We need the radiating body of a short 27 MHz receiving antenna that stands upright on an indoor robot, one a year. Heights count from its lower end. It slips over an insulating spigot 75.6 mm across and 20 mm high, which has M4 threads at 10 mm height, at 90 and 180° round the axis; a solder tag under one of those screws feeds it. A loading coil and its leads stand inside, up to 110 mm high and within 60 mm diameter. A copper cap, 75.8 mm across and 25 mm deep, is glued into the upper end. A laser beam sweeps level over the antenna at 221.5 mm and must pass at least 20 mm clear of it.

The spigot and the cap both call for a 76 mm bore. Standard stainless tube of 80 x 2 mm has it nominally, with 0.4 mm of play on the spigot and 0.2 mm round the cap. Stock tube may be several tenths of a millimetre out, though, and welded tube has a seam inside; either can use up this play. So I pick a length whose bore, seam aside, measures at least 75.9 mm at its narrowest at both ends. Stainless steel needs no paint, so the solder tag meets bare metal that stays clean.

Height helps an antenna as short as this, but the beam limits it to about 200 mm. I saw the tube at 182 mm, which leaves 39.5 mm under the beam. The cap then reaches down to 157 mm, well above the coil's leads.

Two 4.5 mm holes, 10 mm above the lower end, take the M4 screws. At a quarter turn from each other, they stop the tube from rocking on the spigot in either direction. After sawing and drilling, it is deburred, and any seam is filed flush inside over 25 mm at each end.

The part in OpenSCAD (millimetres):

```openscad
// Antenna tube.

$fn = 192;

eps = 0.01;

CLEAR_M4 = 4.5;  // clearance hole

BASE_SPIGOT = 20;
TUBE_SCREWS = [90, 180];
TUBE_D = 80;
TUBE_T = 2;
TUBE_L = 182;

TUBE_BORE = TUBE_D - 2 * TUBE_T;

// A place on a round face, with its z pointing outward.
module radial(diameter, degrees, z) {
    rotate([0, 0, degrees])
        translate([diameter / 2, 0, z])
            rotate([0, 90, 0])
                children();
}

module tube() {
    difference() {
        cylinder(d = TUBE_D, h = TUBE_L);

        translate([0, 0, -eps])
            cylinder(d = TUBE_BORE, h = TUBE_L + 2 * eps);

        for (a = TUBE_SCREWS)
            radial(TUBE_D, a, BASE_SPIGOT / 2)
                translate([0, 0, -2 * TUBE_T])
                    cylinder(d = CLEAR_M4, h = 2 * TUBE_T + eps);
    }
}

tube();
```
